- Three of these gears take the drive from one central gear to the three roller spindles of a wire saw: 90 a year.
- The central gear has module 3, 72 teeth, 20° pressure angle and 34 mm face width. Its axis is 225 mm away.
- The spindle seat is 45 mm across, with a key 14 x 9 x 32.
- Datum: the rear face of the spindle's ball bearing, 50 x 90 x 20, flush with the housing. The gear must clamp the inner ring, and clear the outer ring and the housing.
- The central gear's teeth lie 8 to 42 mm behind the datum. A nut M40 x 1.5 presses on the gear 40 mm behind it.
- The gear cover comes within 128 mm of a spindle's axis.
- 1320 rpm, reversing all the time. If one gear took the motor's whole peak torque: 119 N m / 0.108 m = 1.1 kN at the teeth.
- Lubrication is by oil mist.

Module and centre distance settle the tooth number: 2 x 225 / 3 - 72 = 78. The gear is then 240 mm over its tips, 8 mm clear of the cover.

The teeth are 30 mm wide and lie 2 mm inside the central gear's at each end, so small errors along the shaft don't shorten the contact. At 1.1 kN the root stress is about 1100 / (30 x 3) x 2.3 = 28 MPa. Wear matters more, as the teeth run at 16 m/s on oil mist and reverse constantly. I use 42CrMo4 and nitride it, which hardens the flanks with little distortion.

A hub 62 mm across and 10 mm long reaches forward to the bearing. It touches only the inner ring, and holds the toothed part away from the outer ring and the housing.

The blank is turned and keyed, then hobbed on its bore so that the teeth run true to it. The bore is ground after nitriding.

CAD program (CadQuery, mm):

```python
"""Spindle gear. z runs backward along the spindle's axis, and the datum, the bearing's rear face, lies at z = 156."""

import math
import cadquery as cq

TAIL_BEARING_X = (136, 156)
GEAR_MODULE = 3
SPINDLE_TEETH = 78
GEAR_X = (166, 196)
GEAR_BORE = 45
GEAR_BACKLASH = 0.15
GEAR_KEY = 14
GEAR_KEYWAY = GEAR_BORE / 2 + 3.8


def polar(radius, angle):
    return radius * math.cos(math.radians(angle)), radius * math.sin(math.radians(angle))


def size(span):
    return abs(span[1] - span[0])


def gear_outline(workplane, module, teeth, start=0, backlash=GEAR_BACKLASH):
    """Involute teeth, 20 degrees, with the middle of a tooth at the angle start."""
    pitch = module * teeth / 2
    base, involute = pitch * math.cos(math.radians(20)), lambda a: math.tan(a) - a
    radii = (pitch - 1.25 * module, pitch, pitch + module)
    halves = [
        math.degrees((math.pi * module / 2 - backlash) / 2 / pitch + involute(math.radians(20)) - involute(math.acos(base / r)))
        for r in radii
    ]
    flanks = [
        [polar(r, start + 360 * k / teeth + hand * h) for r, h in zip(radii, halves)][::-hand]
        for k in range(teeth)
        for hand in (-1, 1)
    ]
    outline = workplane.moveTo(*flanks[0][0]).threePointArc(*flanks[0][1:])
    for first, middle, last in flanks[1:]:
        outline = outline.lineTo(*first).threePointArc(middle, last)
    return outline.close()


gear = gear_outline(
    cq.Workplane("XY", origin=(0, 0, GEAR_X[0])), GEAR_MODULE, SPINDLE_TEETH, 180 / SPINDLE_TEETH
).extrude(size(GEAR_X))

boss = (
    cq.Workplane("XY", origin=(0, 0, TAIL_BEARING_X[1]))
    .circle(62 / 2)
    .extrude(GEAR_X[0] - TAIL_BEARING_X[1])
)

keyway = cq.Workplane("XY", origin=(0, 0, TAIL_BEARING_X[1])).box(
    GEAR_KEYWAY, GEAR_KEY, GEAR_X[1] - TAIL_BEARING_X[1], centered=(False, True, False)
)

bore_mouths = cq.selectors.BoxSelector(
    (-GEAR_BORE / 2 - 2, -GEAR_BORE / 2 - 2, TAIL_BEARING_X[1] - 1),
    (GEAR_BORE / 2 + 2, GEAR_BORE / 2 + 2, GEAR_X[1] + 1),
    boundingbox=True,
)

result = (
    gear.union(boss)
    .faces(">Z")
    .workplane(origin=(0, 0, GEAR_X[1]))
    .hole(GEAR_BORE)
    .faces("<Z or >Z")
    .edges(bore_mouths)
    .chamfer(1)
    .cut(keyway)
)
```
